The first bending station sinks part of the strip by 3 mm. This fixed tool does it, pressing with 7 kN; one a year.

Plan datum: die exit end, strip centre line. The room for the tool has corners x/y 498.5/-73.5, 570/-73.5, 561/-123, 498.5/-123, and moving plates pass 0.5 mm outside it. The strip covers only part of it, and all the strip that lies there is to be sunk. The tool stands on a soft steel spacer of the same outline, which will be cut to whatever height suits it. Under the spacer is a steel plate that takes threads.

It also houses two ejectors, at 539/-85 and 556/-85, to push the oily strip off. Each is a 6 mm pin, 10 mm long including its 8 x 3 mm head, on a spring 7.5 mm wide and 12 mm long as fitted. The pins must stand 3 mm out at rest and go in flush.

Position matters: it must return to place after regrinding.

The ejectors set the thickness. Spring 12 plus pin 10 less 3 standing out gives 19 mm. Behind, an 8.5 mm bore 15 mm deep holds spring and head, and leaves 4 mm of reamed hole to guide the pin.

The outline fills the room given, about 3,300 mm2, so 7 kN presses on the spacer with only 2 MPa. The strip does slide over the top edge, which has a 1.5 mm radius; hence D2, hardened and ground. The outline is simple enough to mill: 2 mm corners, and 8 mm at the outer slanted one.

Three M8 screws go down through the spacer, their heads sunk 10 mm so the strip passes over them. Two 6 mm dowels bring it back to place. They stand 46 mm apart, and their holes are jig-ground after hardening to 6.015 mm, so it lifts off by hand.

CAD program (CadQuery, mm):

```python
"""Front offset insert."""

import cadquery as cq

FRONT = -1


def on(side, points):
    """Places or corners of the rear side, put on the given side."""
    return [(x, side * y, *radius) for x, y, *radius in points]


def rounded(corners, radius):
    """Corners as (x, y, radius); those that name a radius keep it."""
    return [(*corner, radius)[:3] for corner in corners]


TRAVEL = 14
RESERVE = 4  # left behind the strippers at the bottom of the stroke, for sharpening, thick strip or a slug
GAP = TRAVEL + RESERVE
SHOE_T = 45
FORM_X = (12, 570)
RISER_T, BACKING_T, PUNCH_PLATE_T = 31, 12, 28  # division of the stacks
STRIPPER_T, PAD_T = 31, 30
FORM_BACKING_Z = SHOE_T
FORM_PLATE_Z = FORM_BACKING_Z + BACKING_T
FORM_PUNCH_Z = FORM_PLATE_Z + PUNCH_PLATE_T
CARRIER_Z = FORM_PUNCH_Z + GAP
PAD_Z = CARRIER_Z + STRIPPER_T
CUT_BACKING_Z = SHOE_T + RISER_T
CUT_PLATE_Z = CUT_BACKING_Z + BACKING_T
STRIPPER_Z = CUT_PLATE_Z + PUNCH_PLATE_T + GAP
FACE_Z = PAD_Z + PAD_T
DOWEL_SLIP = 0.015
OFFSET_EJECTORS = [(539, 85), (556, 85)]
EJECTOR_D = 6
EJECTOR_HEAD_T = 3
EJECTOR_BORE = 8.5
EJECTOR_SPRING = {"wire": 0.8, "outer": 7.5, "active_coils": 5, "free_length": 16, "fitted_length": 12}
EJECTOR_ROOM = EJECTOR_SPRING["fitted_length"] + EJECTOR_HEAD_T
EJECTOR_PLUG, PLUG_SINK = 10, 1  # screw plugs, one diameter long, below the cutting stripper's back
PLUG_Z = STRIPPER_Z + PLUG_SINK
EJECTOR_Z = PLUG_Z + EJECTOR_PLUG
INSERT_SEAT = 10
FORM_R, FORM_EDGE_R = 2, 1.5
OFFSET_X, OFFSET_Y, OFFSET_T = 498.5, (73.5, 123), FACE_Z - EJECTOR_Z
OFFSET_INSERT = rounded([(OFFSET_X, OFFSET_Y[0]), (FORM_X[1], OFFSET_Y[0]), (561, OFFSET_Y[1], 8), (OFFSET_X, OFFSET_Y[1])], FORM_R)
OFFSET_SCREWS, OFFSET_DOWELS = [(510, 87), (518, 113), (537, 113)], [(506, 103), (551, 113)]
CLEARANCE = {4: 4.5, 6: 6.6, 8: 9, 10: 11, 16: 17.5}
COUNTERBORE = {4: 8, 6: 11, 8: 14, 10: 18}

side = FRONT
corners = on(side, OFFSET_INSERT)
height = OFFSET_T
ejectors = on(side, OFFSET_EJECTORS)

tool = cq.Workplane("XY").polyline([corner[:2] for corner in corners]).close().extrude(height)
for x, y, radius in corners:
    tool = tool.edges("|Z").edges(cq.selectors.NearestToPointSelector((x, y, height / 2))).fillet(radius)
tool = tool.faces(">Z").edges().fillet(FORM_EDGE_R)

# Screw seats, dowel holes and ejector holes from the face
tool = (
    tool.faces(">Z").workplane(origin=(0, 0, height))
    .pushPoints(on(side, OFFSET_SCREWS)).cboreHole(CLEARANCE[8], COUNTERBORE[8], INSERT_SEAT)
    .faces(">Z").workplane(origin=(0, 0, height))
    .pushPoints(on(side, OFFSET_DOWELS)).hole(6 + DOWEL_SLIP)
    .faces(">Z").workplane(origin=(0, 0, height))
    .pushPoints(ejectors).hole(EJECTOR_D)
)

# Room for the ejector heads and springs, from the back
tool = tool.cut(cq.Workplane("XY").pushPoints(ejectors).circle(EJECTOR_BORE / 2).extrude(EJECTOR_ROOM))

result = tool
```
